- Top cover over a drone's battery; opened by hand at every battery change.
- Datum: centre of the hull's top face. The foam seal on it is an oval with end centres at x ±68 and radii of 125.6 to 131, squeezed to 1.8 mm.
- Battery below: 228 x 180 mm, top at +28, with 1.2 mm straps over it.
- Two quarter-turn latches at x ±136: M14 bodies with flats 12.5 mm apart, seated at +23.5. Washer and knob rise 7.8 mm from there and mustn't stand proud.
- About 6 m³/h of cooling air must leave through it. Mesh can be stuck behind the openings.
- Rain, sun, -10 to +40 °C. 200 a year; only cheap tooling.

A light, weatherproof shell at 200 a year suits formed sheet: 1.2 mm ASA, which stands sunlight, drawn over one tool to about 1 mm. An injection mould would cost far more for the same piece.

The rim has an end radius of 130 mm, over the seal. From there the flank curves in to a flat top at +31.5, which leaves 1.3 mm over the straps. The curve stiffens the thin skin and lets it off the tool.

Each latch sits in a dish 8 mm deep, so its knob ends 0.2 mm below the top. The dish's walls lean 25° for forming, and its hole has two flats that keep the latch from turning.

Air leaves by four groups of five slots in the flanks, sawn from the side. At 1.2 x 30 mm each they give about 720 mm², or 2.3 m/s before the mesh. Three 2 mm holes go in at one end.

The model, in CadQuery:

```python
"""Lid."""

import math
import cadquery as cq

SPINE = 68  # the body is an oval; its round ends are centred this far fore and aft
HULL_Z = (320, 393)
SKIN = 1
SEAL = 1.8
LID_R, LID_TOP, LID_FLAT_R, LID_SHOULDER = 130, 424.5, 94, (115.5, 412)
LATCH_X, DISH, DISH_DEPTH, DISH_DRAFT = 136, (32, 52), 8, 25
LATCH_D = 14
LATCH_FLATS = 12.5
VENT_ANGLE, VENT_SWEEP, VENT_LEVELS, VENT_W = 36, 6, (399, 402, 405, 408, 411), 1.2
VENT_SAW, VENT_DEPTH = 25, 5
LID_Z = HULL_Z[1] + SEAL
DISH_Z = LID_TOP - DISH_DEPTH


def oval(section):
    """A half section on the YZ plane, swept round the body's oval."""
    end = (
        cq.Workplane("YZ").add(section).toPending()
        .revolve(180, (0, 0, 0), (0, -1, 0))
        .translate((SPINE, 0, 0))
    )
    side = cq.Workplane("YZ").add(section).toPending().extrude(2 * SPINE).translate((-SPINE, 0, 0))
    half = end.union(side)
    return half.union(half.rotate((0, 0, 0), (0, 0, 1), 180))


LID_ARC = cq.Edge.makeThreePointArc(
    cq.Vector(LID_R, LID_Z, 0), cq.Vector(*LID_SHOULDER, 0), cq.Vector(LID_FLAT_R, LID_TOP, 0)
)
ARC_CENTER, ARC_R = LID_ARC.arcCenter(), LID_ARC.radius()


def lid_radius(z, inset=0):
    return ARC_CENTER.x + math.sqrt((ARC_R - inset) ** 2 - (z - ARC_CENTER.y) ** 2)


def lid_body(inset=0, below=0):
    """The lid as a solid; inset by the skin it is the forming tool. The origin is 393 mm below the centre of the hull's top face."""
    low, top = LID_Z - below, LID_TOP - inset
    # the rim is rounded by 6 - inset, about the same centre for every inset
    round_z = LID_TOP - 6
    round_x = lid_radius(round_z, 6)
    tangent_z = ARC_CENTER.y + (round_z - ARC_CENTER.y) * (ARC_R - inset) / (ARC_R - 6)
    section = (
        cq.Workplane("YZ")
        .moveTo(lid_radius(low, inset), low)
        .threePointArc(
            (lid_radius(LID_SHOULDER[1], inset), LID_SHOULDER[1]),
            (lid_radius(tangent_z, inset), tangent_z),
        )
        .tangentArcPoint((round_x, top), relative=False)
        .lineTo(0, top)
        .lineTo(0, low)
        .close()
        .val()
    )
    lean = math.radians(DISH_DRAFT)
    floor, rim = DISH_Z - inset, LID_TOP + 2
    floor_w, rim_w = [
        DISH[0] + 2 * (inset / math.cos(lean) + (z - LID_TOP) * math.tan(lean)) for z in (floor, rim)
    ]
    dish = (
        cq.Workplane("XY", origin=(0, 0, floor))
        .slot2D(DISH[1] - DISH[0] + floor_w, floor_w, 90)
        .workplane(offset=rim - floor)
        .slot2D(DISH[1] - DISH[0] + rim_w, rim_w, 90)
        .loft()
    )
    body = oval(section)
    for x in (LATCH_X, -LATCH_X):
        body = body.cut(dish.translate((x, 0, 0)))
    return body


VENTS = [(x, a) for x, angles in ((SPINE, (VENT_ANGLE, -VENT_ANGLE)), (-SPINE, (180 - VENT_ANGLE, 180 + VENT_ANGLE))) for a in angles]
STATUS_HOLES = [cq.Location((-SPINE - lid_radius(z), 0, z), (0, -50, 0)) for z in (406, 409, 412)]


def vent(x, angle, z):
    """The cut of a round-ended arc slot, centred on the given angle about (x, 0)."""
    inner = lid_radius(z) - VENT_DEPTH
    outer = inner + VENT_SAW
    a = math.radians(angle)
    c, s = math.cos(math.radians(VENT_SWEEP / 2)), math.sin(math.radians(VENT_SWEEP / 2))
    plane = cq.Plane(
        origin=(x, 0, z - VENT_W / 2), xDir=(math.cos(a), math.sin(a), 0), normal=(0, 0, 1)
    )
    return (
        cq.Workplane(plane)
        .moveTo(inner * c, -inner * s)
        .threePointArc((inner, 0), (inner * c, inner * s))
        .tangentArcPoint((outer * c, outer * s), relative=False)
        .threePointArc((outer, 0), (outer * c, -outer * s))
        .tangentArcPoint((inner * c, -inner * s), relative=False)
        .close()
        .extrude(VENT_W)
    )


lid = lid_body().cut(lid_body(SKIN, 2))

latch_plane = cq.Workplane("XY", origin=(0, 0, DISH_Z + 1))
flats = cq.Workplane("XY", origin=(0, 0, DISH_Z + 1)).rect(4 * LATCH_X, LATCH_FLATS + 0.4).extrude(-5)
latch_holes = (
    latch_plane.pushPoints([(LATCH_X, 0), (-LATCH_X, 0)])
    .circle(LATCH_D / 2 + 0.2)
    .extrude(-5)
    .intersect(flats)
)
lid = lid.cut(latch_holes)

for z in VENT_LEVELS:
    for x, a in VENTS:
        lid = lid.cut(vent(x, a, z))

for place in STATUS_HOLES:
    lid = lid.cut(cq.Workplane(cq.Plane(place)).workplane(offset=0.5).circle(2 / 2).extrude(-4))

result = lid
```
